- A fixed upright shaft, round which a 14 kg camera head turns. The head's cable passes up through it in a 12.7 mm tube.
- Datum: the pedestal's seat, z up.
- Pedestal: a 20 mm centring hole, 8 deep, and four M5 screws from below on a 54 mm circle, through 8 mm of metal.
- The turning sleeve begins at z = 10. Its lip seal runs on a 30 mm diameter from 10 to 17.
- Stacked on a 25 mm diameter: taper bearing 18 to 33, spacer to 39, taper bearing to 54, worm wheel with an 8 mm keyway to 72, encoder ring to 82. A tab washer and an M25×1.5 nut, 8.3 high together, clamp them.
- A bracket crosses at z = 94.
- Load: 110 N sideways at z = 145, and 12 N m at the wheel.
- Rain can reach the seal.
- 150 a year.

The seal's track is exposed to damp, and rust there would cut the lip, so the shaft is stainless. Grade 303 turns easily, which matters with this many steps.

The parts stacked on it set the diameters. A 66 mm flange, 8 thick, has M5 threads for the screws from below and a short spigot that centres it. Above it the 30 mm collar carries the seal and ends at z = 18 as the bearings' shoulder. The 25 mm seat runs up to the thread, and the shaft stops at 92, 2 mm under the bracket.

Strength is ample. At the shoulder, 110 × 127 mm gives 14 N m, and on the hollow section that is 10 MPa.

The 14 mm bore clears the cable tube by 0.65 mm all round. Its price is a wall of only 1.5 mm under the 8 mm key seat. The key carries 12 / 0.0125 = 960 N there. A slot in the thread takes the washer's tongue.

CAD program (build123d, mm):

```python
"""Pan shaft. Here z = 0 lies 33 mm above the pedestal's seat, at the top of the lower bearing."""

import math
from functools import cache
from build123d import *

KEY, KEY_TIGHT = {5: (3, 2.3, 5), 6: (3.5, 2.8, 6), 8: (4, 3.3, 7)}, 0.02  # DIN 6885: depth in the shaft and in the hub, and height; P9 seats
LEAD_IN = 0.5
WEB_TOP = -33
WHEEL_FACE = 12
WHEEL_HUB_L = 6
SHAFT_D, SHAFT_COLLAR, SHAFT_BORE = 25, 30, 14
WHEEL_KEY = (8, 16)
TAB_SLOT = (6, 2.5)
PAN_BEARING = (25, 47, 15)
PAN_WEB = 6
SHAFT_FLANGE_D, SHAFT_FLANGE_T, SHAFT_PCD, SHAFT_PILOT, PAN_TOP = 66, 8, 54, 20, 59
RING_L = 10
UP = (Align.CENTER, Align.CENTER, Align.MIN)


def frame(origin, normal, x_dir):
    return Location(Plane(origin=origin, x_dir=x_dir, z_dir=normal))


def spots(place, points, z=0):
    return [place * Pos(x, y, z) for x, y in points]


def circle_of(diameter, count, start=0):
    turns = [math.radians(start + 360 * k / count) for k in range(count)]
    return [(diameter / 2 * math.cos(a), diameter / 2 * math.sin(a)) for a in turns]


def outline(points, radius=0):
    """A polygon; a third number at a corner is its radius."""
    with BuildSketch() as shape:
        Polygon(*[p[:2] for p in points], align=None)
        for p in points:
            if r := p[2] if len(p) > 2 else radius:
                fillet(shape.vertices().sort_by_distance(p[:2])[0], r)
    return shape.sketch


def prism(sketch, start, end, plane=Plane.XY, mode=Mode.ADD):
    extrude(plane.offset(start) * sketch, amount=end - start, dir=plane.z_dir, mode=mode)


def turned(profile):
    """Revolves (radius, z) corners about z."""
    revolve(Plane.XZ * outline(profile), axis=Axis.Z)


def broken(profile):
    """A profile in which a third number at a corner has become a chamfer of that size."""
    points = []
    for before, p, after in zip(profile[-1:] + profile[:-1], profile, profile[1:] + profile[:1]):
        steps = [(Vector(q[:2]) - Vector(p[:2])).normalized() * p[2] for q in (before, after)] if len(p) > 2 else [Vector()]
        points += [(p[0] + s.X, p[1] + s.Y) for s in steps]
    return points


def disc(d, start, end, at=(Location(),), mode=Mode.ADD):
    with Locations(*[place * Pos(0, 0, start) for place in at]):
        Cylinder(d / 2, end - start, align=UP, mode=mode)


def bore(places, d, depth):
    """Holes that run into the metal against each place's z."""
    disc(d, -depth, 0, places, Mode.SUBTRACT)


def key_seat(shaft_d, z, width, length):
    """Where a key lies in a shaft along z, on the shaft's +x side."""
    return frame((shaft_d / 2 - KEY[width][0], 0, z), (1, 0, 0), (0, 0, 1)), width, length


def cut_key_seat(place, width, length):
    with BuildSketch(mode=Mode.PRIVATE) as slot:
        SlotOverall(length, width - KEY_TIGHT)
    prism(slot.sketch, 0, width, Plane(place), Mode.SUBTRACT)


PAN_WHEEL_Z = PAN_WEB + PAN_BEARING[2]
WHEEL_L = WHEEL_HUB_L + WHEEL_FACE
PAN_KEY = key_seat(SHAFT_D, PAN_WHEEL_Z + WHEEL_L / 2, *WHEEL_KEY)
PAN_NUT_Z = PAN_WHEEL_Z + WHEEL_L + RING_L
TAB_SEAT = frame((SHAFT_D / 2 - TAB_SLOT[1], 0, PAN_TOP), (1, 0, 0), (0, 0, 1)), TAB_SLOT[0], 2 * (PAN_TOP - PAN_NUT_Z + 3)


def pan_shaft_profile():
    seat, collar, plate, pilot, hole = SHAFT_D / 2 - 0.01, -PAN_BEARING[2], WEB_TOP + SHAFT_FLANGE_T, SHAFT_PILOT / 2 - 0.02, SHAFT_BORE / 2
    relief = [(seat, PAN_NUT_Z - 3.5), (11.3, PAN_NUT_Z - 3.5), (11.3, PAN_NUT_Z - 0.5), (seat, PAN_NUT_Z - 0.5)]
    return broken([(hole, WEB_TOP - 4), (pilot, WEB_TOP - 4, LEAD_IN), (pilot, WEB_TOP), (SHAFT_FLANGE_D / 2, WEB_TOP, LEAD_IN), (SHAFT_FLANGE_D / 2, plate, LEAD_IN),
                   (SHAFT_COLLAR / 2, plate), (SHAFT_COLLAR / 2, collar, LEAD_IN), (seat, collar), *relief, (seat, PAN_TOP, 1), (hole, PAN_TOP)])


@cache
def make_pan_shaft():
    with BuildPart() as shaft:
        turned(pan_shaft_profile())
        cut_key_seat(*PAN_KEY)
        cut_key_seat(*TAB_SEAT)
        bore(spots(Location(), circle_of(SHAFT_PCD, 4, 45), WEB_TOP + SHAFT_FLANGE_T), 5, SHAFT_FLANGE_T)
    return shaft.part


result = make_pan_shaft()
```
